This is the lower half of a drone's 10 L spray tank, 500 a year, which carries 80 N of liquid and the landing legs, and must drain to one outlet; measure from the middle of the plane where it is welded to the upper half, whose wall has corners at (±222, ±72), (±185, ±112), (±115, 112) and (±40, 178) mm with an 8 mm flange outside. Four 2.9 mm tapping screws come down through the upper half's flange at (±95, -118) and (±140, 118) mm. Legs 26 mm wide leave the points (±205, ±108) outward at 43 degrees to the x axis, with screws 17.5 and 23 mm out and 11 and 31 mm down, and a hard landing loads each leg's seat with about 860 N. A drain neck, 40 mm across with a 26 mm bore, is welded on at x = 158, 46 mm down, and a pump bracket is screwed up at (±82.7, ±32), 32 mm down, with a driver box 44 x 56 mm on it that reaches up to 29.5 mm below the weld plane.

HDPE resists spray chemicals and welds to the upper half and the neck. Injection moulding lets the bowl, leg seats and screw bosses come out as one piece with 2.2 mm walls.

Round the middle the floor falls 1.5 degrees toward the outlet, with a sump 60 mm square at its low end, so nearly all the liquid gathers over the 26 mm hole. The roof of the recess under the middle rises 1.5 degrees from its edge nearest the sump, which is 5 mm over its length: a level roof would be a shelf of about 203 x 117 mm inside the tank, on which a film 0.5 mm deep leaves 12 mL of spray. Past the sump the floor falls back to it, from the end wall and from both sides; if it ran on down to the end wall, about 0.7 mL would stay there. These slopes take about 0.08 L of the tank's room.

Each leg stands in a fork of two lugs, 5 mm thick at the top and 4 mm at the foot, which hang from the flange and join the bowl's wall. Four drilled 4.5 mm holes share 860 N, and the bearing pressure at the thinner, lower ones is about 215 N / 18 mm² = 12 MPa.

Under the middle the floor steps up into a recess of 206 x 120 mm, whose roof is 23 mm below the weld plane at the end nearest the sump and 18 mm at the other. The top 4.5 mm of the driver box reaches into it and stays at least 8.6 mm under the roof, and four bosses come down from the roof to the bracket. The step also hinders the liquid from surging across the floor.

The model, in CadQuery:

```python
"""Tank bottom. z points up, and the weld plane, from which the brief measures, lies at z = 249."""

import math
import cadquery as cq

DRAFT, FINE_DRAFT, SEAT = 1, 0.6, 0.05  # SEAT is the gap between a leg's side and each lug
PILOT = 2.3
BIG_CLEAR = 4.5
BOSS_D = 6.5
THIN_SHEET = 1.52
BEND_R = 2
WELD_Z = 249
TANK_FLOOR = 215
TANK_WALL = 2.2
TANK_FLANGE = 8
TANK = [(185, -112, 14), (222, -72, 14), (222, 72, 14), (185, 112, 14), (115, 112, 20), (40, 178, 14)]
TANK_LEANS = [35, 30, 20, 30, 35, 48, 58]  # lower half: front, then wall by wall
RECESS = (206, 120)
RECESS_Z = 226  # the low end of its roof
SUMP_X = 158
SUMP_W = 60
SUMP_Z = 203
DRAIN_BORE = 26
TANK_FALL = 1.5  # of the floor and the recess's roof, toward the sump
FLANGE_SCREWS = [(s * 95, -118) for s in (-1, 1)] + [(s * 140, 118) for s in (-1, 1)]
LEG_AT, LEG_ANGLE, LEG_HALF = (205, 108), 43, 13
LEG_BOLTS = [(17.5, 238), (23, 218)]
LUG_T = 5
PUMP_TOP = 200
PUMP_LEGS = (18, 16, 116, 16, 18)
PUMP_BEND = 55
PUMP_BOLT_Y = 32


def tan(degrees):
    return math.tan(math.radians(degrees))


def mirrored(half):
    """A whole outline from its +x half."""
    return half + [(-x, y, r) for x, y, r in reversed(half) if x]


def oblong(x0, x1, y0, y1, r=0):
    return [(x0, y0, r), (x1, y0, r), (x1, y1, r), (x0, y1, r)]


def centred(w, h, r=0, x=0, y=0):
    return oblong(x - w / 2, x + w / 2, y - h / 2, y + h / 2, r)


def moved_in(corners, insets, ease):
    """The corners with each side moved in by its inset; radii follow by ease."""
    out = []
    for k, (x, y, r) in enumerate(corners):
        before, after = corners[k - 1], corners[(k + 1) % len(corners)]
        u = cq.Vector(x - before[0], y - before[1], 0).normalized()
        v = cq.Vector(after[0] - x, after[1] - y, 0).normalized()
        turn = u.cross(v).z
        shift = (v * insets[k - 1] - u * insets[k]) * (1 / turn)
        out.append((x + shift.x, y + shift.y, r and max(r - math.copysign(1, turn) * ease, 0.4)))
    return out


def outline(corners, z=0, inset=0):
    """A closed wire of straights and arcs at height z."""
    corners = moved_in(corners, [inset] * len(corners), inset)
    points, n = [cq.Vector(x, y, z) for x, y, _ in corners], len(corners)
    sides = [points[(k + 1) % n] - points[k] for k in range(n)]
    turns = [sides[k - 1].getAngle(sides[k]) for k in range(n)]
    wanted = [corners[k][2] * math.tan(turns[k] / 2) for k in range(n)]
    room = [min(1, 0.98 * sides[k].Length / max(wanted[k] + wanted[(k + 1) % n], 1e-9)) for k in range(n)]
    back = [wanted[k] * min(room[k - 1], room[k]) for k in range(n)]
    edges = []
    for k, p in enumerate(points):
        u, v = sides[k - 1].normalized(), sides[k].normalized()
        if back[k]:
            edges.append(cq.Edge.makeTangentArc(p - u * back[k], u, p + v * back[k]))
        edges.append(cq.Edge.makeLine(p + v * back[k], points[(k + 1) % n] - v * back[(k + 1) % n]))
    return cq.Wire.assembleEdges(edges)


def skin(*wires):
    return cq.Solid.makeLoft(list(wires), True)


def slab(corners, z0, z1, draft=DRAFT, inset=0):
    """The outline drawn from z0 to z1, narrowing by its draft."""
    if not draft:
        return cq.Solid.extrudeLinear(outline(corners, z0, inset), [], cq.Vector(0, 0, z1 - z0))
    return skin(outline(corners, z0, inset), outline(corners, z1, inset + abs(z1 - z0) * tan(draft)))


def hull(corners, at, leans, z0, z1, wall=0):
    """A faceted body from z0 to z1. The outline holds at height at; each side leans in by its own angle on the way to z1, and lies the wall further in."""
    way = math.copysign(1, z1 - z0)
    insets = lambda z: [(z - at) * way * tan(a) + wall / math.cos(math.radians(a)) for a in leans]
    return skin(*(outline(moved_in(corners, insets(z), wall), z) for z in (z0, z1)))


def both_sides(values):
    """Side by side values of a mirrored outline, from the front's, the +x half's and the back's."""
    return values[1:] + values[-2::-1]


def peg(x, y, d, z0, z1, draft=DRAFT):
    """A round of diameter d at z0, narrowing toward z1."""
    at, way, h = cq.Vector(x, y, z0), cq.Vector(0, 0, math.copysign(1, z1 - z0)), abs(z1 - z0)
    if not draft:
        return cq.Solid.makeCylinder(d / 2, h, at, way)
    return cq.Solid.makeCone(d / 2, d / 2 - h * tan(draft), h, at, way)


def rod(x, y, d, z0, z1):
    return peg(x, y, d, z0, z1, 0)


def pilot(x, y, mouth, end, d=PILOT):
    """A cored hole for a tapping screw."""
    return peg(x, y, d + 0.1, mouth, end, FINE_DRAFT)


def group(solids):
    return cq.Workplane().newObject(solids)


# the run and the rise of the pump bracket's sloping legs, with their two bends
PUMP_SIN, PUMP_COS = math.sin(math.radians(PUMP_BEND)), math.cos(math.radians(PUMP_BEND))
PUMP_RUN = PUMP_LEGS[1] * PUMP_COS + (2 * BEND_R + THIN_SHEET) * PUMP_SIN
PUMP_RISE = PUMP_LEGS[1] * PUMP_SIN + (2 * BEND_R + THIN_SHEET) * (1 - PUMP_COS)
PUMP_END_X = PUMP_LEGS[2] / 2 + PUMP_RUN + PUMP_LEGS[0]
PUMP_TAB_Z = PUMP_TOP + PUMP_RISE
PUMP_BOLTS = [(s * (PUMP_END_X - 7), t * PUMP_BOLT_Y) for s in (-1, 1) for t in (-1, 1)]
QUARTERS = [(1, -1), (-1, 1), (-1, -1), (1, 1)]
LEG_BASES = [
    cq.Location((sx * LEG_AT[0], sy * LEG_AT[1], 0), (0, 0, 1), math.degrees(math.atan2(sy * tan(LEG_ANGLE), sx)))
    for sx, sy in QUARTERS
]


def sump_hole():
    return rod(SUMP_X, 0, DRAIN_BORE, SUMP_Z - 1, SUMP_Z + 4)


def tank_flange(z0, z1):
    return [slab(mirrored(TANK), z0, z1, 0, -TANK_FLANGE), *(rod(x, y, 12, z0, z1) for x, y in FLANGE_SCREWS)]


def roof_z(x):
    """The height of the recess's roof, which falls toward the sump like the floor."""
    return RECESS_Z + (RECESS[0] / 2 - x) * tan(TANK_FALL)


def under_slope(z, x=0, rise=0, fall=TANK_FALL):
    """All that lies under a plane at height z over (x, 0), which rises toward +y and falls toward +x."""
    return (
        cq.Workplane(origin=(0, 0, -30))
        .box(600, 600, 30, centered=(True, True, False))
        .rotate((0, 0, 0), (0, 1, 0), fall)
        .rotate((0, 0, 0), (1, 0, 0), rise)
        .translate((x, 0, z))
    )


def tank_bowl(wall):
    bowl = cq.Workplane(
        obj=hull(mirrored(TANK), WELD_Z, both_sides(TANK_LEANS), WELD_Z + bool(wall), TANK_FLOOR - 6 + wall, wall)
    )
    bowl = bowl.cut(under_slope(TANK_FLOOR + wall))
    for s in (-1, 1):  # past the sump the floor falls back to it
        bowl = bowl.cut(under_slope(TANK_FLOOR + wall - SUMP_X * tan(TANK_FALL), SUMP_X, s * TANK_FALL, -TANK_FALL))
    bowl = bowl.union(group([slab(centred(SUMP_W, SUMP_W, 14, SUMP_X), TANK_FLOOR, SUMP_Z + wall, 10, wall)]))
    # limits the slosh, and makes room for the top of the pump's driver
    recess = cq.Workplane(obj=slab(centred(*RECESS, 12), TANK_FLOOR - 4, WELD_Z, 15, -wall - 0.8))
    return bowl.cut(recess.intersect(under_slope(roof_z(0) + wall)))


def lug_holes():
    return [
        cq.Solid.makeCylinder(
            BIG_CLEAR / 2, LUG_T + 2, cq.Vector(s, k * (LEG_HALF + LUG_T + 1), z), cq.Vector(0, -k, 0)
        ).moved(base)
        for base in LEG_BASES
        for k in (-1, 1)
        for s, z in LEG_BOLTS
    ]


def lug_faces(z):
    """The inner and the outer face of a lug, from the middle of its skid."""
    draft = (WELD_Z - z) * tan(FINE_DRAFT)
    return LEG_HALF + SEAT + draft, LEG_HALF + LUG_T - draft


def tank_bottom_moulding():
    ring = lambda k, z, s0, s1: outline(oblong(s0, s1, *sorted(k * face for face in lug_faces(z))), z)
    # a fork for each skid
    lugs = [skin(ring(k, WELD_Z - 0.3, -60, 32), ring(k, 209, 0, 31)).moved(base) for base in LEG_BASES for k in (-1, 1)]
    bosses = [peg(x, y, BOSS_D, PUMP_TAB_Z + THIN_SHEET, roof_z(x) + 1, -DRAFT) for x, y in PUMP_BOLTS]
    bosses += [peg(x, y, BOSS_D, WELD_Z - 1, WELD_Z - 8) for x, y in FLANGE_SCREWS]
    pilots = [pilot(x, y, PUMP_TAB_Z + THIN_SHEET, roof_z(x)) for x, y in PUMP_BOLTS]
    pilots += [rod(x, y, PILOT, WELD_Z - 1, WELD_Z) for x, y in FLANGE_SCREWS]
    pilots += [peg(x, y, PILOT, WELD_Z - 1, WELD_Z - 9, -FINE_DRAFT) for x, y in FLANGE_SCREWS]
    return (
        tank_bowl(0)
        .union(group(tank_flange(WELD_Z - 2.5, WELD_Z)))
        .union(group(lugs))
        .union(group(bosses))
        .cut(tank_bowl(TANK_WALL))
        .cut(group([sump_hole()]))
        .cut(group(pilots))
    )


result = tank_bottom_moulding().cut(group(lug_holes()))
```
